On the rear end of an actuator's lead screw, this part clamps the output gear against a shoulder and is itself the seat of the thrust bearing behind. The screw has an M12 x 1 thread, 5 mm of it full, and then a 10 mm journal; the gear's hub is 23 mm across, and an 18 mm shim and a 24 mm thrust bearing follow on the journal. It carries 4,000 N either way, in pull through its thread and in push from face to face, turns at 300 rpm in grease, and must never work loose. Yearly need: 5,000.

A plain bought nut would clamp the gear, but its faces are not true enough to seat a bearing. This one is turned and tapped from C45 hexagon bar, then ground parallel on both faces, so the bearing's washer runs square to the screw.

It is 6 mm high and covers the thread's end by 0.3 mm, so the shim rests on the nut and never on the screw. In pull, the thread shears with 4,000 / (π × 11.35 × 5 × 0.5) = 45 MPa. In push, the ring between 12 and 17.6 mm is pressed with 31 MPa.

At 18 mm across flats the hexagon matches the shim, stays inside the bearing's outline and takes a standard spanner. Both ends are chamfered, so no corner marks a face. High-strength thread locker holds it, which leaves the faces whole.

The model, in build123d:

```python
"""Screw locknut. Clamps the gear, and is the push bearing's seat: its faces are ground parallel."""

import math
from build123d import *

GEAR_SEAT = 12
LOCKNUT_AF = 18
LOCKNUT_H = 6


def section(points):
    """Half the section of a round piece, from (diameter, z) corners."""
    with BuildSketch(Plane.XZ) as half:
        Polygon(*[(d / 2, z) for d, z in points], align=None)
    return half.sketch


def hexagon_chamfer(af):
    """The 30 degree cone that takes a hexagon's corners off, as (diameter, depth)."""
    inner, outer = af - 0.4, 1.2 * af
    return [(inner, 0), (outer, (outer - inner) / 2 * math.tan(math.radians(30)))]


def hexagon(af, height, lower=True):
    cone = hexagon_chamfer(af)
    with BuildPart() as piece:
        revolve(section([(0, 0), *[(d, drop * lower) for d, drop in cone], *[(d, height - drop) for d, drop in cone[::-1]], (0, height)]), Axis.Z)
        with BuildSketch():
            RegularPolygon(af / 2, 6, major_radius=False)
        extrude(amount=height, mode=Mode.INTERSECT)
    return piece.part


with BuildPart() as nut:
    add(hexagon(LOCKNUT_AF, LOCKNUT_H))
    Hole(GEAR_SEAT / 2)

result = nut.part
```
